**Stiffener for the feet of a large diesel engine**

Each of four feet is an L of 25 mm plate, 200 wide, that yields at 225 MPa and is bolted to the engine's side. A sideways shock bends its long upright leg, and this rib has to stop that. Heights are from the crankshaft.

- Upright leg: straight from -425 upward. The shorter feet end at +150.
- Position: on two feet the rib stands up the middle of the outer face; on the other two it is welded against one edge, starting level with the leg's back. One shape must serve both.
- Engine bolts: M20, 65 mm to each side of the middle, at -70 and +100.
- Mount bolt: upright M20 in the foot below, 75 out from the leg's outer face. A spanner must reach it.
- Load: 11.2 kN across at -500, so the moment peaks at the lower engine bolts.
- 240 pieces a year, painted with the foot.

The moment on the leg grows from the foot up to the lower engine bolts, where it is 11.2 x 0.43 = 4.8 kN m. Less its two 22 mm bolt holes, the plate alone would reach 296 MPa there, above its yield. So the rib is 110 mm deep for 35 mm above and below those bolts, and tapers to 20 mm at both ends.

In the weaker position, against the leg's edge, both together have a section modulus of 60 cm³, which gives 80 MPa.

The narrow toe also leaves 55 mm to the axis of the mount's bolt, enough for a spanner. The rib starts at -420, just above the bend, so its edge lies on straight plate.

It is 20 mm thick. Up the middle of a foot that leaves about 38 mm to the corners of the engine bolts' heads.

A flat profile in S235 is laser-cut, and the same piece fits all four feet.

The model, in OpenSCAD:

```openscad
// Bracket rib. Welded up a bracket's middle, or a tall one's rear edge, it takes
// the engine's sideways load; its toe leaves room for the spanner on the mount

$fn = 96;

FOOT_Z = -500;  // underside of the engine's and the alternator's feet
FOOT_THICK = 25;
BRACKET_TOP = 150;
BRACKET_HOLE_Z = -70;  // lower row of the bracket's holes
BRACKET_RIB = [20, 110];  // thickness, and full depth
RIB_TOE = 20;  // depth at both ends

thick = BRACKET_RIB[0];
deep = BRACKET_RIB[1];
low = FOOT_Z + 3 * FOOT_THICK + 5;
high = BRACKET_TOP - 10;
knee = BRACKET_HOLE_Z - 70 / 2;
shoulder = BRACKET_HOLE_Z + 70 / 2;

outline = [
    [0, low],
    [0, high],
    [RIB_TOE, high],
    [deep, shoulder],
    [deep, knee],
    [RIB_TOE, low]
];

// Extrudes an outline of [y, z] points along +x, from the plane at x
module prism(x, outline, length) {
    translate([x, 0, 0])
        rotate([90, 0, 90])
            linear_extrude(height = length)
                polygon(outline);
}

prism(-thick / 2, [for (p = outline) [-FOOT_THICK - p[0], p[1]]], thick);
```
